Inside a robot's forearm, loose motor cables would rub on the motors. Please design a support to tie them to. One stands on each side of the bay, and the same piece should serve both.

Measure from the centre of the joint face between forearm and fork; x sideways, y ahead, z up. The fork's face has two M4 threads at x = 62, z = ±25. Whatever lies behind that face must fit the forearm's opening, 148 wide and 100 high, with corners of radius 16. Ahead of it the bay is 108 wide and 106 high. A motor 60 mm square crosses the whole bay at y = 105, and another begins at y = 200.

The cables are 6 and 6.5 mm thick. On one side they end at the crossing motor's level and need one tie at y = 20. On the other they run on past it and need ties at y = 20 and y = 105. The forearm swings quickly all day. We use 120 a year.

A cable tie needs a bar with a hole on each side, so a pierced sheet does the whole job. I take 2 mm DC01, laser-cut and folded once. It is tumbled, because a sharp edge would cut a cable, and then zinc-plated.

The short leg lies on the fork's face under two M4 screws and reaches x = 69, inside the forearm's opening, whose round corners it clears by 1.1 mm. The long leg runs ahead at x = 42 to 44, which leaves 10 mm to the bay's side. It is 88 mm high and ends at y = 152, well before the second motor.

A window of 106 × 70 mm lets the crossing motor through with 5 mm above and below. The strips left over and under it, 9 mm wide, are the tie bars at y = 105. Three slots at y = 20 leave four bars, at z = ±16 and ±39.5, so each cable has its own. The piece is symmetrical about z = 0, so turning it over makes the other side's.

The part in build123d (millimetres):

```python
"""Tie frame. Here y is measured from the elbow's axis: the joint face between forearm and fork is at y = 420."""

import math
from collections import namedtuple
from build123d import *

FOREARM = 850  # J3 to the wrist centre, along J4
DRAFT = math.tan(math.radians(1.5))
PITCH = {3: 0.5, 4: 0.7, 5: 0.8, 6: 1, 8: 1.25, 10: 1.5, 12: 1.75, 16: 2}
CLEAR = {3: 3.4, 4: 4.5, 5: 5.5, 6: 6.6, 8: 9, 10: 11, 12: 13.5}  # ISO 273, medium
LEAD = 0.5  # lead-in of bores and spigots
Ring = namedtuple("Ring", "bore outside width")
WRIST_BEARING = Ring(55, 72, 9)
ZERO_KEY = 4  # the gauge that is laid in an axis's two slots, or put through its two holes, to find its zero
Wave = namedtuple("Wave", "pitch flange circle body length face out_circle ratio")
J5_WAVE = Wave(63.5, 107, 96, 86, 40, 67, 54, 80)  # unit, size 25
FORK_JOINT = 420
FORK_FLANGE = 20
FOREARM_ROWS = [(72, 72, 69), (77, 70, 58), (87, 66, 40), (97, 63, 26), (104, 62, 20), (107, 62, 18)]
CHEEK = 66
CHEEK_IN = 48
BELT_PITCH = 5
PULLEY_TEETH = 20
J5_BELT = 500
J6_BELT = 750
J5_SPAN, J6_SPAN = ((belt - PULLEY_TEETH * BELT_PITCH) / 2 for belt in (J5_BELT, J6_BELT))
WAYS = {"+X": ((1, 0, 0), (0, 1, 0)), "-X": ((-1, 0, 0), (0, -1, 0)), "+Y": ((0, 1, 0), (-1, 0, 0)),
        "-Y": ((0, -1, 0), (1, 0, 0)), "+Z": ((0, 0, 1), (1, 0, 0)), "-Z": ((0, 0, -1), (1, 0, 0))}
CENTRE = [(0, 0)]
Holes = namedtuple("Holes", "name face spots d depth kind sink", defaults=("through", None))


def facing(way, x=0, y=0, z=0):
    """The plane through x, y, z that looks that way."""
    return Plane((x, y, z), x_dir=WAYS[way][1], z_dir=WAYS[way][0])


def polar(radius, angle):
    return radius * math.cos(math.radians(angle)), radius * math.sin(math.radians(angle))


def on_circle(d, count, start=0):
    return [polar(d / 2, start + 360 * k / count) for k in range(count)]


def corners(wide, high, x=0, y=0):
    return [(x + i * wide / 2, y + j * high / 2) for i, j in ((1, 1), (-1, 1), (-1, -1), (1, -1))]


def drill(*patterns):
    """Cuts these holes into the part that is being built."""
    tools = []
    for h in patterns:
        r = h.d / 2
        mouth = [(r + LEAD, 0), (r, -LEAD)] if h.kind == "seat" else [(r, 0)]
        if h.sink:
            mouth = [(h.sink[0] / 2, 0), (h.sink[0] / 2, -h.sink[1]), (r, -h.sink[1])]
        floor = [(r, -h.depth), (0, -h.depth - (0.6 * r if h.kind == "drilled" else 0))]
        if h.kind == "tapped":
            core, deep = r - PITCH[h.d] / 2, h.depth + 2 * PITCH[h.d]
            floor = [(r, -h.depth), (core, -h.depth), (core, -deep), (0, -deep)]
        hole = spun([(0, 0), *mouth, *floor])
        tools += [h.face.location * Pos(x, y) * hole for x, y in h.spots]
    add(tools, mode=Mode.SUBTRACT)


def outline(points):
    """A face through (u, v) or (u, v, corner radius)."""
    face = Face(Wire.make_polygon([p[:2] for p in points]))
    for u, v, radius in (p for p in points if len(p) > 2):
        face = face.fillet_2d(radius, [min(face.vertices(), key=lambda c: math.hypot(c.X - u, c.Y - v))])
    return face


def spun(profile, plane=Plane.XY):
    """A body of revolution about the plane's normal, through (radius, height) or (radius, height, corner radius)."""
    with BuildPart() as body:
        revolve(plane.location * (Plane.XZ * outline(profile)), Axis(plane.origin, plane.z_dir))
    return body.part


FORK_SPOTS = corners(168, 26) + corners(168, 76)
FORK_DOWELS = [(-84, 0), (84, 0)]
RETAINER_CIRCLE, J5_ZERO = 86, 65  # the gauge goes through retainer and cheek into the wrist, at this angle of that circle
J5_ZERO_SPOT = [polar(RETAINER_CIRCLE / 2, 90 + J5_ZERO)]
MOTOR_BAYS = {"+X": FOREARM - J5_SPAN, "-X": FOREARM - J6_SPAN}
COVER_SPOTS = [(y, z) for y in (458, 587, 712, 795) for z in (-52.5, 52.5)]
PLATE_SPOTS = corners(60, 80)
FRAME_SPOTS = corners(124, 50)
FORK_TOP, SPACER_FOOT = Plane((0, 557, FOREARM_ROWS[-1][1]), x_dir=(0, 1, 0), z_dir=(-DRAFT, 0, 1)), 64
FORK_UNDER = Plane((0, 690, -FOREARM_ROWS[-1][1]), x_dir=(-1, 0, DRAFT), z_dir=(-DRAFT, 0, -1))
FORK_HOLES = {
    "forearm": Holes("fork screws", facing("-Y", y=FORK_JOINT), FORK_SPOTS, CLEAR[6], FORK_FLANGE),
    "dowels": Holes("fork dowels", facing("-Y", y=FORK_JOINT), FORK_DOWELS, 6, 9, "reamed"),
    "J5 seat": Holes("J5 unit seat", facing("+X", CHEEK, FOREARM), CENTRE, J5_WAVE.body, CHEEK - CHEEK_IN, "seat"),
    "bearing": Holes("wrist bearing seat", facing("-X", -CHEEK, FOREARM), CENTRE, WRIST_BEARING.outside, CHEEK - CHEEK_IN, "seat"),
    "J5 unit": Holes("J5 unit screws", facing("+X", CHEEK, FOREARM), on_circle(J5_WAVE.circle, 8, 22.5), 5, CHEEK - CHEEK_IN, "tapped through"),
    "retainer": Holes("retainer screws", facing("-X", -CHEEK, FOREARM), on_circle(RETAINER_CIRCLE, 4, 45), 4, 10, "tapped"),
    "zero": Holes("J5 zero hole", facing("-X", -CHEEK, FOREARM), J5_ZERO_SPOT, ZERO_KEY, CHEEK - CHEEK_IN + 1, "reamed"),
    "zero plug": Holes("plug of the J5 zero hole", facing("-X", -CHEEK, FOREARM), J5_ZERO_SPOT, 5, 6, "tapped"),
    "frames": Holes("tie frame screws", facing("-Y", y=FORK_JOINT), FRAME_SPOTS, 4, 8, "tapped"),
    "J5 plate": Holes("J5 motor plate screws", facing("+X", CHEEK, MOTOR_BAYS["+X"]), PLATE_SPOTS, 5, 12, "tapped through"),
    "J6 plate": Holes("J6 motor plate screws", facing("-X", -CHEEK, MOTOR_BAYS["-X"]), PLATE_SPOTS, 5, 12, "tapped through"),
    "clamp": Holes("conduit clamp screws", FORK_TOP, [(x * SPACER_FOOT / 2, 25) for x in (-1, 1)], 4, 9, "tapped through"),
    "clip": Holes("conduit clip screw", FORK_UNDER, [(20, 0)], 4, 9, "tapped through"),
    "right cover": Holes("cover screws", facing("+X", CHEEK), COVER_SPOTS, 4, 8, "tapped"),
    "left cover": Holes("cover screws", facing("-X", -CHEEK), [(-y, z) for y, z in COVER_SPOTS], 4, 8, "tapped")}
Sheet = namedtuple("Sheet", "plane path thick wide")
Window = namedtuple("Window", "face wide high radius")
FRAME_THICK = 2
FRAME_AT = 42
FRAME_HIGH = 88
FRAME_TIES = (FORK_JOINT + 20, MOTOR_BAYS["-X"])
TIE_FRAME = Sheet(Plane.XY.offset(-FRAME_HIGH / 2), [(69, FORK_JOINT - FRAME_THICK / 2), (FRAME_AT + FRAME_THICK / 2, FORK_JOINT - FRAME_THICK / 2),
                                                     (FRAME_AT + FRAME_THICK / 2, MOTOR_BAYS["-X"] + 47)], FRAME_THICK, FRAME_HIGH)
FRAME_HOLES = Holes("tie frame screws", FORK_HOLES["frames"].face.offset(FRAME_THICK), FRAME_SPOTS[::3], CLEAR[4], FRAME_THICK)
FRAME_WINDOWS = [Window(facing("-X", FRAME_AT, MOTOR_BAYS["-X"] - 15), 106, 70, 4),
                 *(Window(facing("-X", FRAME_AT, FRAME_TIES[0], z), 14, high, 2) for z, high in ((-28, 14), (0, 22), (28, 14)))]
sheet = TIE_FRAME
holes = [FRAME_HOLES]
windows = FRAME_WINDOWS

points, t = [Vector(p) for p in sheet.path], sheet.thick
ways = [(b - a).normalized() for a, b in zip(points, points[1:])]
sides = []
for side in (1, -1):
    edge = []
    for p, come, go in zip(points, [ways[0], *ways], [*ways, ways[-1]]):
        turn = come.cross(go).Z
        q = p + Vector(0, 0, 1).cross(come + go if turn else go) * side * t / 2
        edge.append((q.X, q.Y, t if turn * side > 0 else 2 * t) if turn else (q.X, q.Y))
    sides += edge[::side]
with BuildPart() as part:
    extrude(sheet.plane * outline(sides), sheet.wide, dir=sheet.plane.z_dir)
    for w in windows:
        with BuildSketch(w.face):
            RectangleRounded(w.wide, w.high, w.radius)
        extrude(amount=-t, mode=Mode.SUBTRACT)
    drill(*holes)

result = part.part
```
